We need the piece that joins the shoulder motor to its reducer inside the robot's base. Take the face under the reducer as z = 0, with z up.
- Reducer, above: brim Ø142 with a Ø114 H7 register and an O-ring round it; twelve M5 screws on Ø132 pass through brim and part.
- Shelf in the base, at z = -6: tapped for those screws, open to Ø118, with a Ø142.2 rim round the seat and a Ø5 dowel 66 mm from the axis.
- Motor, below: its face at z = -23, pilot Ø70 × 3, four M6 screws on Ø90.
- The reducer's input hub, Ø30, reaches down to z = -18 and runs in a 30 × 47 × 7 lip seal. Grease stays above, the motor dry below.

The joint passes 413 N m of tilt and 216 N m of torque. 600 a year.

The part must centre reducer and motor on one axis, seal between them and fit a shelf only 6 mm below the reducer. I turn it from 6061-T6 bar, because nearly every surface is round.

A Ø142 rim, 6 mm thick, is clamped between brim and shelf, so the screws squeeze it and don't bend it. Tilt loads the worst screw with 4 × 413 / (12 × 0.132) = 1,040 N, which an M5 holds easily. Below the rim a Ø104 body hangs through the shelf with 7 mm to spare all round.

A boss, Ø114 and 2 mm high, enters the reducer's register. The rim has play in the shelf, so only the boss centres the reducer, and a reamed hole takes the dowel that places the flange. From below come the Ø70 pilot bore, 4 mm deep for a 3 mm pilot, and M6 threads 14 mm deep. The seal sits in a Ø47 bore over a 2 mm lip.

CAD program (CadQuery, mm):

```python
"""Shoulder flange."""

import math
import cadquery as cq

LEAD_IN = 0.5  # chamfer on bores, spigots and shaft ends
SLIP = 0.03  # comes off a spigot or shaft that slides into an H7 bore
METRIC = {  # pitch, tap drill, clearance hole, cap head across, key
    3: (0.5, 2.5, 3.4, 5.5, 2.5), 4: (0.7, 3.3, 4.5, 7, 3), 5: (0.8, 4.2, 5.5, 8.5, 4), 6: (1, 5, 6.6, 10, 5), 8: (1.25, 6.8, 9, 13, 6)}
DOWEL_D = 5
SHOULDER_MOTOR = dict(pilot=70, circle=90, screw=6)  # 750 W
PILOT_HIGH = 3
SHOULDER_GEAR = dict(outside=142, screw=5, outer_circle=132, register=114, hub=30, seal_d=47, motor=SHOULDER_MOTOR)
OUTER_SCREWS = 12
MOTOR_FACE = -23
SEAL_LOW = -17
SEAL_HIGH = -10
SHOULDER_FLANGE = dict(gear=SHOULDER_GEAR, body=104, spigot=SHOULDER_GEAR["outside"], seat=-6, lip=0, boss=2, circle=SHOULDER_GEAR["outer_circle"], screws=OUTER_SCREWS, screw=SHOULDER_GEAR["screw"], room=76)


def bolt_circle(d, count, start=0.0, centre=(0, 0)):
    turns = [math.radians(start + 360 * k / count) for k in range(count)]
    return [(centre[0] + d / 2 * math.cos(a), centre[1] + d / 2 * math.sin(a)) for a in turns]


def motor_screws(motor):
    return bolt_circle(motor["circle"], 4, 45)


def flange_screws(flange):
    return bolt_circle(flange["circle"], flange["screws"], 180 / flange["screws"])


def flange_dowel(flange):
    return [(-flange["circle"] / 2, 0)]


def revolved(*profile):
    """A solid of revolution about z through these (radius, z) corners."""
    return cq.Workplane("XZ").polyline(profile).close().revolve(360, (0, 0, 0), (0, 1, 0))


def point(d):
    """The length of a twist drill's point."""
    return d / 2 / math.tan(math.radians(59))


def tap_drill_depth(size, depth):
    return depth + 3 * METRIC[size][0]


def sink(places, d, depth):
    """Flat-bottomed holes, up from the motor's face."""
    return cq.Workplane("XY", origin=(0, 0, MOTOR_FACE)).pushPoints(places).circle(d / 2).extrude(depth)


def tap(places, size, depth):
    """Tapped holes, up from the motor's face."""
    core, drilled = METRIC[size][1], tap_drill_depth(size, depth)
    hole = revolved((0, 0), (size / 2, 0), (size / 2, depth), (core / 2, depth), (core / 2, drilled), (0, drilled + point(core))).val()
    return cq.Workplane("XY", origin=(0, 0, MOTOR_FACE)).pushPoints(places).eachpoint(lambda loc: hole.moved(loc), True)


def flange_profiles(flange):
    """(radius, z) corners: outside from the motor's face to the reducer's, and the bores as seen from each."""
    gear, c, top, room = flange["gear"], LEAD_IN, flange["lip"], flange["room"] / 2
    body, spigot, seat, boss = flange["body"] / 2, (flange["spigot"] - SLIP) / 2, flange["seat"], flange["boss"]
    seal, hub, pilot = gear["seal_d"] / 2, gear["hub"] / 2 + 2, gear["motor"]["pilot"] / 2
    register = (gear["register"] - SLIP) / 2  # it enters the H7 register in the flexspline's brim
    outside = [(body - c, MOTOR_FACE), (body, MOTOR_FACE + c), (body, seat), (spigot, seat), (spigot, top - c), (spigot - c, top),
               (register, top), (register, boss - c), (register - c, boss)]
    gear_side = [(register - 3, boss), (room, -boss), (room, SEAL_HIGH), (seal + c, SEAL_HIGH), (seal, SEAL_HIGH - c), (seal, SEAL_LOW), (hub, SEAL_LOW)]
    motor_side = [(pilot + c, MOTOR_FACE), (pilot, MOTOR_FACE + c), (pilot, MOTOR_FACE + PILOT_HIGH + 1), (hub, MOTOR_FACE + PILOT_HIGH + 1)]
    return outside, gear_side, motor_side


flange = SHOULDER_FLANGE
motor = flange["gear"]["motor"]
outside, gear_side, motor_side = flange_profiles(flange)

result = (
    revolved(*outside, *gear_side, *motor_side[::-1])
    .cut(tap(motor_screws(motor), motor["screw"], 2 * motor["screw"] + 2))
    .cut(sink(flange_screws(flange), METRIC[flange["screw"]][2], flange["lip"] - MOTOR_FACE))
    .cut(sink(flange_dowel(flange), DOWEL_D, flange["lip"] - MOTOR_FACE))  # reamed H7
)
```
